At the end of each drone arm, a two-piece pod joins the motor to the arm tube. This is its upper half.

Origin: where the rotor axis crosses the tube's axis; x outward, z up. The tube, 25 mm across, comes from -x and ends at x 6. The lower half meets yours at z 0, and sends up four M3 screws at x -30 and -1.5, y ±15.7, ending at z 8.5. A 4 mm steel pin stands through the tube at x -19.5, up to z 20.5.

The motor's flange, 38 mm across, sits at z 32, with M3 threads on a 25 mm circle at 45 degrees. Its shaft end turns 2.7 mm below that, 10.4 mm across. Three 2.6 mm leads leave the tube and rise at x 24.5. The motor's turning ring, 69 mm across, starts at z 39.

Loads are 57 N up and 1.5 N m about z. Outdoors, 400 a year.

The pod has to be hollow for the leads, grip a tube and give the motor a flat seat. Sintered PA12 makes that in one piece with its undercuts, and 400 a year would hardly repay a mould with slides.

Walls are 2.2 mm and the motor's seat is 4 mm. Nylon creeps under a tight screw, so the motor's screw holes are 5.2 mm wide, for metal bushes that carry the clamping. A shallow recess, 38.6 mm across, centres the flange. A 14 mm hole clears the shaft end, and a slot from x 20.5 lets the leads up.

The tube lies in a 25 mm half bore, backed by thick saddles. The lower face stops 0.2 mm above z 0, so the halves grip the tube before they touch. Thrust pulls 30 N on each outer clamp screw. Lock nuts drop into hexagon pockets that keep them from turning. A boss 9 mm across guides the steel pin, which keeps the rotor upright.

The model, in CadQuery:

```python
"""Pod top."""

import math
import cadquery as cq

TUBE_D = 25
POD_R, POD_TAIL, POD_NOSE, POD_SHOULDER, POD_WALL = 14.7, -39, (35, 7), (18, 14.9), 2.2
POD_ROWS = [(0, 30, 14.9, 13.6), (9, 37, 14.9, 10.6), (15, 35.5, 16, 10.6), (20, 28.5, 18.5, 13.5), (25, 23.2, 21, 16.8), (33, 22.3, 21.6, 17.3)]  # z, tail, half widths
SEAT_Z, SEAT_T, CLAMP_GAP, TUBE_PAST = 32, 4, 0.4, 6
POD_LIP = (30.5, 0.5)  # round its top: from z, how far it stands out
SEAT_BUSH = (5, 9, 0.8)  # barrel, flange, its height: the motor's screws are drawn up on these, metal to metal, and the nylon carries no preload
POD_SCREWS, POD_BOSS = [(x, y) for x in (-30, -1.5) for y in (-15.7, 15.7)], (8.8, 9, 11.5, 3)  # boss: across, up, down, corner
POD_NUT_Z = 4
POD_SADDLES, SADDLE_D = [(POD_TAIL, -13.8), (-4, 4)], 32  # where the upper half lies on the tube
POD_PIN = (-19.5, 4, 35)  # along the arm, across, long: a steel dowel through both walls of the tube keeps the rotor upright
BASE_D = 38
BASE_SCREW_R = 12.5
SLIP = 0.3


def cos(angle):
    return math.cos(math.radians(angle))


def block(x0, x1, y0, y1, z0, z1):
    """A box between these planes."""
    return (
        cq.Workplane("XY")
        .box(abs(x1 - x0), abs(y1 - y0), abs(z1 - z0), centered=False)
        .translate((min(x0, x1), min(y0, y1), min(z0, z1)))
    )


def rod(x0, x1, d):
    """A cylinder along the arm, from x0 to x1."""
    return cq.Workplane("YZ", origin=(x0, 0, 0)).circle(d / 2).extrude(x1 - x0)


def posts(points, d, z0, z1):
    """Upright bosses, or holes."""
    return cq.Workplane("XY", origin=(0, 0, z0)).pushPoints(points).circle(d / 2).extrude(z1 - z0)


def pod_section(z, tail, waist, haunch, inset):
    (nx, ny), (sx, sy) = POD_NOSE, POD_SHOULDER
    shoulder, nose = (sx - 0.2 * inset, sy - inset), (nx - inset, ny - 0.65 * inset)
    side = [shoulder, (0, waist - inset), (-0.6 * (tail - inset), haunch - 0.8 * inset)]
    section = (
        cq.Workplane("XY", origin=(0, 0, z))
        .spline([*side, (inset - tail, 0), *[(x, -y) for x, y in reversed(side)]])
        .lineTo(nose[0], -nose[1])
        .lineTo(*nose)
        .close()
    )
    return section.val().fillet2D(3.5 - inset, section.vertices(">X").vals())


POD_PIN_Z = 0.2 - POD_R

ceiling = SEAT_Z - SEAT_T

body = cq.Workplane(obj=cq.Solid.makeLoft([pod_section(*row, 0) for row in POD_ROWS]))
lip = cq.Solid.extrudeLinear(
    pod_section(POD_LIP[0], *POD_ROWS[-1][1:], -POD_LIP[1]), [], cq.Vector(0, 0, POD_ROWS[-1][0] - POD_LIP[0])
)
bosses = (
    cq.Workplane("XY")
    .pushPoints(POD_SCREWS)
    .rect(POD_BOSS[0], POD_BOSS[0])
    .extrude(POD_BOSS[1])
    .edges("|Z")
    .fillet(POD_BOSS[3])
)
body = (
    body.union(rod(POD_TAIL, -8, 2 * POD_R))
    .union(cq.Workplane(obj=lip))
    .union(bosses)
    .cut(block(POD_TAIL - 1, 40, -25, 25, -20, CLAMP_GAP / 2))
)

cavity = cq.Workplane(
    obj=cq.Solid.makeLoft(
        [pod_section(z, min(tail, 24.5), waist, max(haunch, 13), POD_WALL) for z, tail, waist, haunch in POD_ROWS]
    )
).cut(block(-30, 40, -25, 25, ceiling, 40))
for x0, x1 in POD_SADDLES:
    cavity = cavity.cut(rod(x0, x1, SADDLE_D))
cavity = cavity.cut(posts([(POD_PIN[0], 0)], 9, 0, ceiling))

base_screws = (
    cq.Workplane("XY", origin=(0, 0, ceiling - 1))
    .polarArray(BASE_SCREW_R, 45, 360, 4)
    .circle((SEAT_BUSH[0] + 0.2) / 2)
    .extrude(SEAT_Z - (ceiling - 1))
)
opening = (
    cq.Workplane("XY", origin=(0, 0, ceiling - 1))
    .polyline([(20.5, -10), (32, -4.6), (32, 4.6), (20.5, 10)])
    .close()
    .extrude(SEAT_Z + 2 - (ceiling - 1))
    .edges("|Z")
    .fillet(1.5)
)
nuts = (
    cq.Workplane("XY", origin=(0, 0, POD_NUT_Z))
    .pushPoints(POD_SCREWS)
    .polygon(6, 2 * 2.9 / cos(30))
    .extrude(POD_BOSS[1] + 4.3 - POD_NUT_Z)
)

body = (
    body.cut(cavity)
    .cut(rod(POD_TAIL, TUBE_PAST, TUBE_D))
    .cut(posts([(POD_PIN[0], 0)], POD_PIN[1] + 0.2, 0, POD_PIN_Z + POD_PIN[2]))
    .cut(posts([(0, 0)], BASE_D + 2 * SLIP, SEAT_Z, SEAT_Z + 2))
    .cut(posts([(0, 0)], 14, ceiling - 1, SEAT_Z))
    .cut(base_screws)
    .cut(opening)
    .cut(posts(POD_SCREWS, 3.3, 0, POD_BOSS[1]))
    .cut(nuts)
)
for x, y in POD_SCREWS:  # the lock nuts go in from the side, over the bosses
    body = body.cut(block(x - 3.35, x + 3.35, y, 2 * y, POD_BOSS[1], POD_BOSS[1] + 4.3))

result = body
```
